- Separates a drone's sliding battery from the main circuit board above it, and carries that board.
- All positions in mm from the centreline (x = 0), with y toward the tail and z up from the ground.
- Below: the battery's flat top at z 26.9, 28 wide, sliding along y as far as y −8. It must not rattle.
- Support: four bosses at z 27.2, at (±15.4, −22) and (±17.4, 48), for 1.4 mm screws; two upright tabs, 1 x 4, at (±14.9, 8). Between the bosses, the flat tops of the battery tunnel's two side walls, also at z 27.2: 1 wide, at x ±14.9, from y −8.5 to 33.
- Above: a board of 33 x 74, underside at z 32.4, with screw holes at (±13.5, −14) and (±13.5, 15) and locating holes at (±13.5, 20.5).
- The battery's plug, 17.5 wide and with its contacts reaching from y −15 to −3.5, hangs from the board and is lowered through this part.
- Loads are light: the board, the push of its plugs and the 1.6 N that works its power switch. Every gram costs flight time.
- 100,000 a year.

A flat plate does the job: ABS, injection moulded, 1.2 mm thick, 31.4 mm wide and 80 mm long. The screws lie near or beyond its edges, so each gets a round ear of 2.4 mm radius, and the rest stays narrow. Between the ears the plate lies on the side walls; on the screws alone, 70 mm apart, it would sag onto the battery when the switch is pressed.

Four bosses, 4 mm high, lift the board to z 32.4. Two more carry 1.5 mm pins that locate it before the screws go in. The screws' pilot holes run right through the plate, so a 5 mm screw never bottoms.

Underneath, two 1 mm wide runners reach down to z 27.0, which leaves the battery 0.1 mm. Their width doesn't change the friction, but two narrow faces are easier to hold to that gap than a full one.

A 19 x 13 mm opening lets the plug through. Notches of 4.2 mm fit over the 4 mm tabs and fix the plate lengthways. Fifteen holes of 5.2 mm take out weight where nothing bears. The underside is the parting plane.

The model, in CadQuery:

```python
"""Deck. The roof of the battery tunnel, which carries the main board"""

import math
import cadquery as cq

WALL = 1.2
RIB_DRAFT = 0.6
SMALL_PILOT = 1.1
SMALL_CLEAR = 1.6
SMALL_BOSS = 3.4
LEAD_IN = 0.3
DOWEL_D = 1.5
DOWEL_H = 1.5
DECK_SCREWS, DECK_Y, DECK_Z = [(15.4, -22), (17.4, 48)], (-25.0, 55.0), 27.2
BULKHEAD_Y = -9.4
DECK_TAB_Y = 8.0
RUNNER_X, RUNNER_PLAY, RUNNER_RAMP = (11.5, 12.5), 0.05, 3.0  # the battery slides between runners on floor and deck
PACK_X = 14.0
PACK_Y = (-8.0, 64.0)
PACK_Z = (13.9, 26.9)
PACK_PLAY = 0.25
CONNECTOR = (16.5, 6.0, 3.5)
MAIN_Z = 32.4
MAIN_SCREWS, MAIN_DOWEL = [(13.5, -14.0), (13.5, 15.0)], (13.5, 20.5)


def boss(places, tip, root, d):
    """Bosses of diameter d at their tip."""
    height = tip - root
    foot = d / 2 + height * math.tan(math.radians(RIB_DRAFT))
    return cq.Workplane("XY", origin=(0, 0, root)).pushPoints(places).circle(foot).extrude(height, taper=RIB_DRAFT)


def spigot(places, foot, d, height):
    """Locating pins with a lead-in."""
    pins = cq.Workplane("XY", origin=(0, 0, foot)).pushPoints(places).circle(d / 2).extrude(height)
    return pins.faces(">Z").edges().chamfer(LEAD_IN)


def runner(z, face, y0, y1):
    """The rails for the battery, from a wall at z to their face, with a ramp at the tail."""
    root = 2 * z - face
    rail = (
        cq.Workplane("YZ", origin=(RUNNER_X[0], 0, 0))
        .polyline([(y0, root), (y1, root), (y1, z), (y1 - RUNNER_RAMP, face), (y0, face)])
        .close()
        .extrude(RUNNER_X[1] - RUNNER_X[0])
    )
    return rail.union(rail.mirror("YZ", (0, 0, 0)))


def both(*places):
    return [(side * x, y) for x, y in places for side in (1, -1)]


def plate(y, width, length, radius):
    """A rounded rectangle as thick as the deck, centred at y."""
    return (
        cq.Workplane("XY", origin=(0, y, DECK_Z))
        .rect(width, length)
        .extrude(WALL)
        .edges("|Z")
        .fillet(radius)
    )


top = DECK_Z + WALL
base = cq.Workplane("XY", origin=(0, 0, DECK_Z))

deck = (
    plate(sum(DECK_Y) / 2, 2 * PACK_X + 3.4, DECK_Y[1] - DECK_Y[0], 2)
    .union(base.pushPoints(both(*DECK_SCREWS)).circle(2.4).extrude(WALL))
    .cut(base.pushPoints(both(*DECK_SCREWS)).circle(SMALL_CLEAR / 2).extrude(WALL))
    .cut(base.center(0, 27).rarray(8, 10, 3, 5).circle(2.6).extrude(WALL))
    .cut(plate(BULKHEAD_Y, CONNECTOR[0] + 2.5, 13, 1))  # way for the battery's plug
    .cut(base.pushPoints(both((PACK_X + PACK_PLAY + 1.05, DECK_TAB_Y))).rect(2, 4.2).extrude(WALL))
)

deck = (
    deck.union(boss(both(*MAIN_SCREWS), MAIN_Z, top, SMALL_BOSS))
    .union(boss(both(MAIN_DOWEL), MAIN_Z, top, 2.4))
    .union(spigot(both(MAIN_DOWEL), MAIN_Z, DOWEL_D, DOWEL_H))
    .union(runner(DECK_Z, PACK_Z[1] + 2 * RUNNER_PLAY, PACK_Y[0], DECK_Y[1] - 0.5))
    .cut(base.pushPoints(both(*MAIN_SCREWS)).circle(SMALL_PILOT / 2).extrude(MAIN_Z - DECK_Z))
)

result = deck
```
